In the final drive of a small crawler, an intermediate gear turns on a standing pin. The joint face between the aluminium cover and the case is the datum. The cover has a 16 mm bore, 7 mm deep, on one side of it; the case has a 16 mm bore from 30 to 46 mm on the other. Each bore has a 0.8 mm chamfer at its mouth. Two NJ 203 roller bearings, 17 mm bore and 12 mm wide, sit in the gear at 2.5 to 14.5 mm and 17.5 to 29.5 mm, and their inner rings are pressed on the pin. At peak torque the gear pushes sideways with 12.8 kN. The pin has to set the bearings' distance from the cover. It runs in gear oil, and 80 are needed a year.

The 12.8 kN splits over the two bearings, and the cover takes 6.7 kN of it. The largest moment is about 82 N m, which gives 170 MPa on a 17 mm section. Mild steel would have little left for shocks, so I turn the pin from 42CrMo4.

The bearing seat is 17.01 mm, ground, and 27 mm long, for a light press. Both ends are 15.96 mm, so the pin slides into case and cover, and both bearings' inner rings pass over the case end freely. A collar of 23 mm diameter and 2.5 mm width bears on the cover and sets the first ring's place. The rings end 0.5 mm short of the case, so nothing is pinched.

The end in the cover is 6 mm long. Less the chamfers it bears on 4.7 mm: 6.7 kN / (16 × 4.7) = 89 MPa, which heat-treated cast aluminium stands. The other end stops 2 mm short of its bore's floor.

The model, in build123d:

```python
"""Idle pin. z counts inward from the joint face."""

from math import acos, sin, tan
from build123d import *

BEARINGS = {"6003": (17, 35, 10), "NJ203": (17, 40, 12), "6204": (20, 47, 14), "6205": (25, 52, 15), "NJ206": (30, 62, 16), "6207": (35, 72, 17)}
K6 = 0.01
IDLE_W = 27
COLLAR = 2.5
PIN_HOLE = 16


def corners(points, bevel=False):
    """A closed wire through (x, y) or (x, y, size): the size rounds that corner, or bevels it; a size below 0 always rounds."""
    spots, ends = [Vector(*p[:2]) for p in points], []
    for k, point in enumerate(points):
        here, size = spots[k], point[2] if len(point) > 2 else 0
        back, on = (spots[k - 1] - here).normalized(), (spots[(k + 1) % len(spots)] - here).normalized()
        half = acos(max(-1, min(1, back.dot(on)))) / 2
        rounded, size = size < 0 or size and not bevel, abs(size)
        cut = size / tan(half) if rounded else size
        crown = here + (back + on).normalized() * (size / sin(half) - size) if rounded else None
        ends.append((here + back * cut, crown, here + on * cut))
    edges = []
    for (start, crown, end), following in zip(ends, ends[1:] + ends[:1]):
        if (end - start).length > 1e-6:
            edges.append(Edge.make_line(start, end) if crown is None else Edge.make_three_point_arc(start, crown, end))
        if (following[0] - end).length > 1e-6:
            edges.append(Edge.make_line(end, following[0]))
    return Wire(edges)


def half(points, bevel=True):
    """The half section (r, z) of a round piece; a third number is a chamfer, or below 0 a radius."""
    return Plane.XZ * Face(corners(points, bevel))


end, seat = PIN_HOLE / 2 - 0.02, (BEARINGS["NJ203"][0] + K6) / 2
with BuildPart() as pin:
    revolve(half([(0, -6), (end, -6, 0.5), (end, 0), (11.5, 0), (11.5, COLLAR), (seat, COLLAR), (seat, COLLAR + IDLE_W), (end, COLLAR + IDLE_W + 1), (end, 44, 1), (0, 44)]), Axis.Z)

result = pin.part
```
